A stirring head swings over open liquids in a laboratory analyzer. Its beam, motor and cable need a cover that wipes clean.

Datum: the column's axis, on the beam's upper face; x runs toward the motor.

- Beam: 3 mm thick, 21.6 mm wide with round ends, from the column at x = 0 to the motor at x = 70. Its edge should be hidden.
- Motor: 17 mm in diameter and 17 mm high, standing on the beam at x = 70.
- The cable rises from the column to 7 mm above the beam, then runs to the motor.
- The beam has 3.2 mm holes at (22, -4.8) and (50, 4.8), reached from below. Nothing may show on top.
- The instrument's hood passes 32 mm above the beam.
- Loads: handling and wiping; the head swings at 180°/s.
- 400 a year, in a visible colour.

Smooth outside, hollow inside, screws hidden: that suits a moulded ABS shell, and the part is small enough for a modest tool. The side walls draft by 1° so that it leaves the tool straight along the column's axis.

The shell is 1.8 mm thick, 96 mm long and 26 mm wide. Its rim hangs 2 mm below the beam's underside and hides the edge, with about 0.3 mm between beam and wall. The roof is low over the column, 13 mm above the beam, and rises to 22 mm for the motor. Toward the nose it falls again and clears the motor's far edge by about 0.8 mm. Outer edges are rounded by 5 mm for wiping.

Two posts reach down to the beam above its holes. Their 2.3 mm bores take 2.9 mm tapping screws from below. The posts stand on opposite sides of the centre line, which leaves the cable a way between them.

The screws are 9.5 mm long and, through the 3 mm beam, reach only 6.5 mm into the bores. But if the bores ended there, each post would be solid from there up and about 5.5 mm thick, three times the roof's 1.8 mm, and would leave a sink mark on top, where nothing may show. So the bores run up to the roof, 15.5 mm deep at x = 22 and 20 mm at x = 50, which leaves about 2 mm of roof over them. The posts' walls are about as thick as the roof and still leave a faint mark, which a fine matt texture on the outside hides. At about 0.01 mm deep it still wipes clean, and leaves the tool with the walls' 1° of draft.

The model, in build123d:

```python
"""Stirrer cover. Its origin lies on the column's axis at the rim, 5 mm below the beam's upper face; x runs toward the motor, z up."""

import math
from functools import cache
from build123d import *

STIRRER_REACH = 70
ARM_REACH = 140
HEAD_W = 26
HEAD_WALL = 1.8
BEAM_TOP = 5
STIRRER_ROOF = ((-20, 18), (8, 18, 40), (35, 27, 60), (66, 27, 30), (92, 22))
STIRRER_BORES = 15.5, 20  # depths of the posts' bores; about 2 mm of roof stays over them, so that no sink mark shows
COVER_SCREWS = {"arm": [(22, -4.8), (ARM_REACH - 14, 4.8)], "stirrer": [(22, -4.8), (STIRRER_REACH - 20, 4.8)]}
CUT, KEEP = Mode.SUBTRACT, Mode.INTERSECT


def outline(points, plane=Plane.XY):
    """A closed sketch through (u, v) or (u, v, corner radius)."""
    with BuildSketch(plane) as sketch:
        with BuildLine():
            Polyline(*[p[:2] for p in points], close=True)
        make_face()
        for p in points:
            if len(p) > 2:
                fillet(sketch.vertices().sort_by_distance((*p[:2], 0))[0], p[2])
    return sketch.sketch


def pattern(draw, spots, plane):
    with BuildSketch(plane) as sketch:
        with Locations(*spots):
            draw()
    return sketch.sketch


def pads(draw, spots, start, end, plane=Plane.XY, mode=Mode.ADD, taper=0):
    """A shape at each spot of the plane, extruded from start to end along its normal."""
    extrude(pattern(draw, spots, plane.offset(start)), abs(end - start), dir=plane.z_dir * math.copysign(1, end - start), taper=taper, mode=mode)


def prism(points, start, end, plane=Plane.XY, mode=Mode.ADD):
    extrude(outline(points, plane.offset(start)), end - start, dir=plane.z_dir, mode=mode)


def head_body(reach, roof, inset):
    with BuildPart() as body:
        pads(lambda: SlotCenterToCenter(reach, HEAD_W - 2 * inset), [(reach / 2, 0)], 0, 40, taper=1)
        prism([(roof[0][0], -1), *[(x, z - inset, *r) for x, z, *r in roof], (roof[-1][0], -1)], -HEAD_W, HEAD_W, Plane.XZ, KEEP)
        fillet([e for e in body.edges() if e.bounding_box().min.Z > 5 and not (e.geom_type == GeomType.LINE and abs(e.tangent_at(0.5).Y) > 0.99)], 5 - inset)
    return body.part


def head_cover(name, reach, roof, bores):
    with BuildPart() as cover:
        pads(lambda: Circle(2.6), COVER_SCREWS[name], BEAM_TOP, 40, taper=-0.6)
        add(head_body(reach, roof, HEAD_WALL / 2), mode=KEEP)
        add(head_body(reach, roof, 0) - head_body(reach, roof, HEAD_WALL))
        for spot, depth in zip(COVER_SCREWS[name], bores):
            pads(lambda: Circle(1.15), [spot], BEAM_TOP, BEAM_TOP + depth, mode=CUT, taper=0.5)
    return cover.part


@cache
def make_stirrer_cover():  # its outside has a fine matt texture, which isn't drawn
    return head_cover("stirrer", STIRRER_REACH, STIRRER_ROOF, STIRRER_BORES)


result = make_stirrer_cover()
```
